- One of two upright sides that join the parts of a welded bracket. The bracket hangs a stone saw from a robot's wrist.
- Datum: its rear lower corner. u runs forward, v up.
- Below, at v = 0: a level plate 15 thick, from u = −87 to 458, which carries the saw.
- Behind and above: a 45° plate whose face runs from (−4, 16) to (271, 292) and bolts to the wrist.
- On the outer side it carries a high-pressure swivel (two M6 at u = 133, v = 39 and 85), a lanyard's eye bolt (M8 at 70, 24) and a tube clamp (M12 at 212, 147).
- Over the front upper corner passes an arm that carries the tube's moving end. At rest it stands at u = 338 to 344 with its underside at v = 269, and it travels 200 forward from there.
- Worst load: half of a 4.6 kN m wrist torque, in the u-v plane.
- Water and stone slurry all day.
- Yearly: 60.

The load lies in the plane of the part, so a flat plate along both weld lines is the stiffest simple answer. It is laser cut from 304, which stands the slurry without paint, and is passivated with the finished bracket.

The lower edge is 423 long, and the sloping edge stops 6 short of each end of its plate, leaving a place for the weld to finish. Along that 378 edge, 2.3 kN m gives 6 × 2.3 × 10⁶ / (12 × 378²) = 8 MPa. Strength hardly matters.

The 12 thickness gives sideways stiffness and a full M12 thread for the tube clamp. All three fittings screw into tapped through holes, so the outer face needs no welded bosses. The front upper corner is a 135 radius, which leaves 8 to the rear lower edge of the moving arm, and a rounded three-cornered window lies near the front.

CAD program (build123d, mm):

```python
"""Coil cheek. x runs back and y up from the wrist's centre; z runs inward from the outer face.
The brief's datum lies at x = -191.6, y = -352, so u = -191.6 - x and v = y + 352.
A6 is the wrist's last axis, square to the 45° plate; a spacer stands between the wrist and that plate."""

import math
from build123d import *

WRIST = 240
HEAD_TILT = 45  # between A6 and the spindle
SPACER_L = 115
BRACKET_T = 15
CHEEK_T = 12
SPINDLE_Z = -457
SAW_SIDE = 180
CRADLE_Z = SPINDLE_Z + SAW_SIDE / 2
JET_TIP = -658
JET_INLET = 158
COIL_Z = -150
COIL_TURNS = 12
COIL_PITCH = 8
COIL_LEG = 55
SWIVEL_SCREWS = (-23, 23)
HEAD_SWIVEL = (-325, -290)
HEAD_EYE = (-262, -328)
PITCH = {3: 0.5, 4: 0.7, 5: 0.8, 6: 1, 8: 1.25, 10: 1.5, 12: 1.75, 14: 1.5, 16: 2, 20: 1.5, 24: 3}  # M14 and M20 are the fine threads of ports and glands
WAYS = {"+X": (1, 0, 0), "-X": (-1, 0, 0), "+Y": (0, 1, 0), "-Y": (0, -1, 0), "+Z": (0, 0, 1), "-Z": (0, 0, -1)}
ORIGIN = (0, 0)


def point(axis, level, u=0, v=0):
    """Across X the sizes are (y, z), across Y (x, z), across Z (x, y)."""
    return Vector({"X": (level, u, v), "Y": (u, level, v), "Z": (u, v, level)}[axis[-1]])


def standing(way, level, at=ORIGIN, turn=0):
    """A place on a face: z along the way, x at an angle from the first of the two sizes across."""
    return Plane(point(way, level, *at), point(way, 0, *polar(1, turn)), WAYS[way]).location


def polar(r, angle, centre=ORIGIN):
    return centre[0] + r * math.cos(math.radians(angle)), centre[1] + r * math.sin(math.radians(angle))


def rim(circles, grow=0):
    """A closed line that runs anticlockwise round circles (u, v, r) like a belt. r is negative in a hollow and 0 at a sharp corner."""
    circles = [(Vector(c[0], c[1]), (c[2] if len(c) > 2 else 0) + grow) for c in circles]
    if len(circles) == 1:
        return Wire.make_circle(circles[0][1], Plane(circles[0][0]))
    spans = []
    for (a, ra), (b, rb) in zip(circles, circles[1:] + circles[:1]):
        out = math.atan2((b - a).Y, (b - a).X) - math.acos((ra - rb) / (b - a).length)
        normal = Vector(math.cos(out), math.sin(out))
        spans.append((a + normal * ra, b + normal * rb, Vector(-normal.Y, normal.X)))
    edges = []
    for (start, end, heading), following in zip(spans, spans[1:] + spans[:1]):
        edges.append(Edge.make_line(start, end))
        if (following[0] - end).length > 1e-6:
            edges.append(Edge.make_tangent_arc(end, heading, following[0]))
    return Wire(edges)


def shape(circles, *holes):
    """A flat face inside one rim, less the holes."""
    return Face(rim(circles), [rim(h) for h in holes])


def half_section(profile):
    return Plane.XZ * Face(Wire.make_polygon([(d / 2, z) for d, z in profile]))


def spun(profile):
    """A solid about z from (diameter, z) points."""
    return Solid.revolve(half_section(profile), 360, Axis.Z)


FEATURES = []


def note(kind, **sizes):
    FEATURES.append(dict(kind=kind, **sizes))


def remove(*tools):
    add(list(tools), mode=Mode.SUBTRACT)


def drill_point(d, depth):
    return [(d, -depth), (0, -depth - d / 2 / math.tan(math.radians(59)))]


def tapped(way, level, points, m, depth, blind=True):
    note("tap", way=way, level=level, points=points, m=m, depth=depth, blind=blind)
    core = m - PITCH[m]
    tool = spun([(0, 0), (m, 0), (m, -depth), *([(core, -depth), *drill_point(core, depth + 2 * PITCH[m])] if blind else [(0, -depth)])])
    remove(*(standing(way, level, p) * tool for p in points))


def plate(face, t):
    """A flat blank, t thick from z = 0."""
    note("sheet", face=face, t=t, bends=[])
    return face


SEAT = WRIST + SPACER_L  # where the bracket meets the spacer, along A6
SLOPE = (-105, 285)  # the sloping plate, across A6
CRADLE_TOP = CRADLE_Z + BRACKET_T


def on_slope(along, up):
    """From sizes along and across A6 to x and y."""
    c, s = math.cos(math.radians(HEAD_TILT)), math.sin(math.radians(HEAD_TILT))
    return -along * s - up * c, -along * c + up * s


INLET_Y = JET_TIP + JET_INLET
COIL_POST = (INLET_Y + COIL_TURNS * COIL_PITCH, COIL_Z - COIL_LEG)


def cheek(*tappings):
    """Each tapping is a size and its places."""
    foot, top = on_slope(SEAT + BRACKET_T, SLOPE[0] + 6), on_slope(SEAT + BRACKET_T, SLOPE[1] - 6)
    outline = [(-615, CRADLE_TOP), (foot[0], CRADLE_TOP), foot, top, (-475, -215, 135)]
    with BuildPart() as part:
        extrude(plate(shape(outline, [(-535, -290, 22), (-440, -290, 22), (-520, -255, 26)]), CHEEK_T), CHEEK_T, dir=(0, 0, 1))
        for m, points in tappings:
            tapped("+Z", CHEEK_T, points, m, CHEEK_T, blind=False)
    return part.part


result = cheek((6, [(HEAD_SWIVEL[0], HEAD_SWIVEL[1] + s) for s in SWIVEL_SCREWS]), (8, [HEAD_EYE]), (12, [COIL_POST]))
```
